In each pole of a circuit breaker, the handle closes the contacts by pushing on a latch. This part carries the push from one to the other.

It pivots in two parallel 1.3 mm holes, 11.67 mm apart between axes. Heights are from the pole's middle plane. The handle's face is at 3.55 mm, and its hole runs on down to −3.55 mm. The latch is a steel plate between 3.8 and 5.0 mm, with 1.5 mm free below it. The cover's inner wall is at 7.5 mm.

Both ends turn freely while the handle swings through 85°. The steady push with the contacts closed is 17 N. The part goes in from above, just before the cover closes, and there is no room for clips or riveted ends. The air is dry, with traces of arc gas. 300,000 a year are needed.

Two pivots, a push of 17 N and assembly from above suggest a single bent wire. I use 1.2 mm stainless spring steel, which runs in the 1.3 mm holes and needs no plating that could wear off.

The wire's middle lies 6.75 mm above the datum, so 0.15 mm remains below the cover. The cover therefore keeps the link in place. One leg is 8.4 mm long and enters the handle by 5.2 mm. The other is 4.2 mm and passes through the latch by 1.25 mm.

The push acts at the middle of the latch, 2.35 mm below the wire's middle, so the wire between the legs bends with 17 x 2.35 = 40 N·mm. With a section modulus of 0.17 mm³ that is about 235 MPa, well within spring wire.

Both bends have an inside radius of 1.2 mm, one wire diameter. The legs are straight where they turn in their holes.

The model, in CadQuery:

```python
"""Link.

Z = 0 is the middle of the wire, 6.75 mm above the pole's middle plane.
The leg at X = 0 goes into the handle.
"""

import math

import cadquery as cq

HANDLE_AT = cq.Vector(61, -11.5)
PIVOT = cq.Vector(48, 7)
LATCH_PIN = cq.Vector(7, -7.2)
LATCH_EYE = cq.Vector(3.6, 0)
CRANK_R = 3.9
CRANK_OFF = 20
LINK_D = 1.2
LINK_BEND = 1.8
LINK_LEGS = (8.4, 4.2)
CRANK_AT = HANDLE_AT + cq.Vector(
    CRANK_R * math.cos(math.radians(CRANK_OFF)),
    CRANK_R * math.sin(math.radians(CRANK_OFF)),
)
EYE_AT = PIVOT + LATCH_PIN + LATCH_EYE
LINK_L = (EYE_AT - CRANK_AT).Length

path = (
    cq.Workplane("XZ")
    .moveTo(0, -LINK_LEGS[0])
    .lineTo(0, -LINK_BEND)
    .tangentArcPoint((LINK_BEND, 0), relative=False)
    .lineTo(LINK_L - LINK_BEND, 0)
    .tangentArcPoint((LINK_L, -LINK_BEND), relative=False)
    .lineTo(LINK_L, -LINK_LEGS[1])
)

result = (
    cq.Workplane("XY", origin=(0, 0, -LINK_LEGS[0]))
    .circle(LINK_D / 2)
    .sweep(path)
)
```
